Inside an equipment box on a mobile robot, a 190 g computer lies loose on a 3 mm foam pad. Your part holds it down, closes the air path over it and carries a circuit board.

The datum is the middle of the computer's top face, 72 mm in x by 56 mm in y, with open cooling fins along x. The fan is 25 mm wide. It stands against the end wall at x -52 and its top is 0.5 mm below the datum. Four posts with M3 threads end level with the datum, at x -37 and 16, y ±33; the pad is then squeezed by 1 mm. The side walls are at y ±38, and beyond y ±28 the end wall lies 1 mm further out, at x -53. Your part comes in from above, between the bosses of the lid's screws, which fill both corners at the fan's end as far as x -44.5 and y ±29. The posts are 9 mm wide in x, rise from the floor and fill the room between computer and side walls to within 0.5 mm.

The board is 72 × 54 mm and centred at x -2. Its M3 holes are at ±31.5 and ±22.5 mm from its own middle, and solder tails stick out 2 mm below it. Ten a year, in damp air.

One plate can do all three jobs, since posts, fan and fins end at nearly the same height. It is printed in nylon powder: the raised bosses come with it, and ten a year don't justify a mould.

The plate is 3 mm thick and as wide as the computer, 56 mm. It runs from 0.3 mm off the end wall, over the fan, to the computer's far end. Fan and fins then share one roof, and the posts keep the air from passing beside the computer. The plate alone leaves a hole of 11.5 × 10 mm on each side of the fan, between plate, end wall, side wall and first strip, and part of the air would escape upward there instead of going through the fins. So a piece of closed-cell foam, 3 mm thick, 13 mm in x and 18 mm in y, is glued to the plate's top over each hole and touches both walls. Only the 8 mm that lie on the plate are glued, and the edge on the strip stays loose: the foam folds up on the way in, where a wider plate would catch on the lid's bosses, and lies flat again below them.

Two cross strips, 9 mm wide, reach out to the four posts, with 1.3 mm left to the side walls. Screwed down, they squeeze the foam pad, which keeps the computer from rattling.

Four bosses, 8 mm across and 3.5 mm high, lift the board so that its solder tails clear the plate. Each takes a threaded insert 5 mm long in a hole 5.5 mm deep, which leaves 1 mm of floor below.

The model, in CadQuery:

```python
"""Box deck. Holds a computer down on its pad, roofs fan and fins into one duct, and carries a board. x and y are the box's: the datum, the middle of the computer's top face, lies at (-8, 68, 0)."""

import cadquery as cq

CLEAR = {2: 2.2, 2.5: 2.9, 3: 3.4, 4: 4.3}
INSERT_D = 4
INSERT_L = 5
PRINT_PLAY = 0.3
BOX_W = 126
BOX_L = 80
BOX_Y = 68
BOX_WALL = 3
BOARD_BOSS = 3.5
COMPUTER = (72, 56, 40)
COMPUTER_X = -8
DECK_T, DECK_EAR, DECK_BOLTS = 3, 9, [(x, BOX_Y + y) for x in (-45, 8) for y in (-33, 33)]
CARD_X = -10
CARD_HOLES = [(x, y) for x in (-31.5, 31.5) for y in (-22.5, 22.5)]


def block(x0, x1, y0, y1, z0, z1, radius):
    """A box between those faces, with rounded upright edges."""
    return (
        cq.Workplane("XY", origin=(x0, y0, z0))
        .box(x1 - x0, y1 - y0, z1 - z0, centered=False)
        .edges("|Z")
        .fillet(radius)
    )


length, width, _ = COMPUTER
bosses, reach = [(CARD_X + x, BOX_Y + y) for x, y in CARD_HOLES], BOX_L / 2 - BOX_WALL - PRINT_PLAY

part = block(BOX_WALL - BOX_W / 2 + PRINT_PLAY, COMPUTER_X + length / 2, BOX_Y - width / 2, BOX_Y + width / 2, 0, DECK_T, 2)
# Foam 13 x 18 x 3 on top, at x -61 to -48 and 20 to 38 to each side of BOX_Y, shuts the holes beside the fan; it is glued to this plate only.
for x, _ in DECK_BOLTS[::2]:
    part = part.union(block(x - DECK_EAR / 2, x + DECK_EAR / 2, BOX_Y - reach, BOX_Y + reach, 0, DECK_T, 2))

part = (
    part.union(cq.Workplane("XY", origin=(0, 0, DECK_T)).pushPoints(bosses).circle(INSERT_D).extrude(BOARD_BOSS))
    .copyWorkplane(cq.Workplane("XY", origin=(0, 0, DECK_T + BOARD_BOSS)))
    .pushPoints(bosses)
    .hole(INSERT_D, INSERT_L + 0.5)
    .copyWorkplane(cq.Workplane("XY", origin=(0, 0, DECK_T)))
    .pushPoints(DECK_BOLTS)
    .hole(CLEAR[3])
)

result = part
```
